This cover closes one side and half the top of an enclosed linear module, 140 mm wide and 84 mm high, leaving a 64 mm slot along the middle for the slider. Heights are from the module's underside, widths from its centre line. It stands on a ledge at 29 mm, outside a base wall whose face is at 67.5 mm and whose top is at 50 mm, and lies on end blocks at 80 mm, which reach 63.5 mm from the centre line. These have M3 threads at 46 and 56 mm, 18 mm in from each end of the 820 mm module; the end caps take 8 mm at either end. A steel sealing strip, 84 mm wide, lies on top and must be held down by a bought magnet strip, 6 x 1.5 mm. The slider passes 1 mm above. Inside, the guide blocks reach 59 mm. It carries no working load. We need 600 a year.

The section is the same for over 800 mm, so it is extruded in 6063-T6, sawn, drilled and anodised. One profile serves both sides, turned end for end.

The skirt is 2.5 mm thick and the roof 4 mm, which gives the M3 countersunk screws full depth and keeps their heads below the slider. A channel 6.2 mm wide and 1.5 mm deep, centred at 37 mm, puts the magnet strip flush under the sealing strip's edge and leaves 2.5 mm of roof beneath it.

The outer corner has an 8 mm radius and the inner one 4 mm, so the wall thins gradually from roof to skirt. A groove 3 mm wide and 2 mm deep runs along the outside. It would leave only 0.5 mm of skirt, so a 1.5 mm bead backs it inside, still 7 mm clear of the guide blocks. The cover is 0.2 mm short of each end cap, so saw tolerance doesn't jam it.

CAD program (CadQuery, mm):

```python
"""X side cover."""

import cadquery as cq

CLEARANCE = {3: 3.4, 4: 4.5, 5: 5.5, 6: 6.6}
SUNK_HEAD = {3: (6.72, 2), 5: (11.2, 3), 6: (13.44, 4)}  # ISO 10642: head, key
CORNER = 8
SKIRT, LIP, OPENING = 2.5, 4, 64
GROOVE_W = 3
GROOVE_HIGH = 15
GROOVE_DEEP, BEAD, COVER_PLAY = 2, 1.5, 0.2
MAGNET_STRIP, MAGNET_STRIP_Y = (6, 1.5), 37
CAP_T = 8

length, width, height, seam = 820, 140, 84, 29
cover_holes = [(18, 46), (18, 56)]
profile = length - 2 * CAP_T
cover_l = profile - 2 * COVER_PLAY


def both_ends(spots):
    return [*spots, *((length - x, y) for x, y in spots)]


side, inside, groove = width / 2, width / 2 - SKIRT, height - GROOVE_HIGH
section = cq.Workplane("YZ", origin=(CAP_T + COVER_PLAY, 0, 0))

cover = (
    section.moveTo(side, seam)
    .lineTo(side, height - CORNER)
    .tangentArcPoint((side - CORNER, height), relative=False)
    .lineTo(OPENING / 2, height)
    .lineTo(OPENING / 2, height - LIP)
    .lineTo(inside - (CORNER - LIP), height - LIP)
    .tangentArcPoint((inside, height - CORNER), relative=False)
    .lineTo(inside, seam)
    .close()
    .extrude(cover_l)
)
cover = cover.union(section.moveTo(inside, groove).rect(2 * BEAD, GROOVE_W + 2 * BEAD).extrude(cover_l))
cover = cover.cut(section.moveTo(side, groove).rect(2 * GROOVE_DEEP, GROOVE_W).extrude(cover_l))
cover = cover.cut(
    section.moveTo(MAGNET_STRIP_Y, height).rect(MAGNET_STRIP[0] + 0.2, 2 * MAGNET_STRIP[1]).extrude(cover_l)
)
cover = (
    cover.copyWorkplane(cq.Workplane("XY", origin=(0, 0, height)))
    .pushPoints(both_ends(cover_holes))
    .cskHole(CLEARANCE[3], SUNK_HEAD[3][0], 90, depth=LIP)
)

result = cover
```
